Two small circuit boards must be held behind the front screen of a service robot, within its aluminium frame.

- Frame opening: 100 mm between the uprights, 315 mm between the lower and upper cross member. Each upright has a slot facing inward, 6.2 mm wide and 6.1 mm deep, open while the upper member is off.
- Datum: middle of the lower member's top edge, seen from the front.
- Amplifier, 84 x 44 mm and 35 g: centre 75 mm up, four holes at 74 x 34 mm.
- Display driver, 84 x 64 mm and 55 g: centre 210 mm up, holes at 74 x 54 mm.
- Both boards sit on the rear side, with bare solder joints 4 mm off their seat.
- The screen's ribbon socket, 24 mm wide, is 20 mm left of the middle and 274 mm up, in front. It is plugged from behind.
- Indoor, driving shocks only; 2,000 a year.

The frame's slots can hold a sheet without any screw. I take 6 mm ABS, which leaves 0.2 mm of play in the 6.2 mm slots. Extruded sheet varies by about 5%, so it can come 6.3 mm thick and jam; both long edges are therefore milled down to 6 mm, over a width of 7 mm, wherever the sheet is thicker. It is 111.2 mm wide, so it reaches 5.6 mm into each slot and can't drop out. It is 314.6 mm high, so the upper cross member shuts it in with 0.4 mm to spare.

ABS insulates, so a loose strand or a bent pin behind the boards does no harm. At 6 mm it also holds 2.9 mm thread-forming screws directly. The eight holes are drilled to 2.3 mm.

The part is flat, so a router cuts it from sheet and no mould has to be paid for. A laser would melt the edges of ABS this thick and give off hydrogen cyanide. A window of 44 x 44 mm lies round the screen's socket, wide enough for two fingers and the ribbon. A second opening, 70 x 60 mm, lies between the boards.

The part in CadQuery (millimetres):

```python
"""Board carrier. It lies in the uprights' inner slots, between two cross members, and carries display driver and amplifier.

Seen from the front, x runs right, y up and z forward. The brief's datum is at y = 150; the boards sit on the face z = 0.
"""

import cadquery as cq

SIDES = (1, -1)  # both ways from a middle


def grid(dx, dy, x=0, y=0):
    """Four spots, dx by dy, about x and y."""
    return [(x + i * dx / 2, y + j * dy / 2) for j in SIDES for i in SIDES]


GAP = 0.4
SMALL_PILOT_D = 2.3
PROFILE = 20
SLOT_DEPTH = 6.1
FRAME_X = 70
CROSS_L = 2 * (FRAME_X - PROFILE)
CROSS_S = (-50, 130, 485)
BOARD_CARRIER_T = 6
DISPLAY_BOARD, DISPLAY_BOARD_S = (84, 64, 14), 360
LCD_PLUG = (-20, 424)
AMPLIFIER, AMPLIFIER_S = (84, 44, 14), 225


def rounded_plate(width, height, radius, x, y):
    """A plate as thick as the carrier, with rounded corners, about x and y."""
    return (
        cq.Workplane("XY", origin=(x, y, 0))
        .rect(width, height)
        .extrude(BOARD_CARRIER_T)
        .edges("|Z")
        .fillet(radius)
    )


def shifted(spots, centres):
    return [(x + u, y + v) for x, y in centres for u, v in spots]


def module_holes(size):
    return grid(size[0] - 10, size[1] - 10)


MODULE_SCREWS = shifted(module_holes(DISPLAY_BOARD), [(0, DISPLAY_BOARD_S)]) + shifted(module_holes(AMPLIFIER), [(0, AMPLIFIER_S)])

_, low, high = CROSS_S
carrier = (
    rounded_plate(CROSS_L + 2 * (SLOT_DEPTH - 0.5), high - low - 2 * PROFILE - GAP, 3, 0, (low + high) / 2)
    .cut(rounded_plate(44, 44, 6, LCD_PLUG[0], LCD_PLUG[1] - 6))  # the panel's ribbon is plugged through it
    .cut(rounded_plate(70, 60, 10, 0, (DISPLAY_BOARD_S + AMPLIFIER_S) / 2 - 5))
    .cut(cq.Workplane("XY").pushPoints(MODULE_SCREWS).circle(SMALL_PILOT_D / 2).extrude(BOARD_CARRIER_T))
)

result = carrier
```
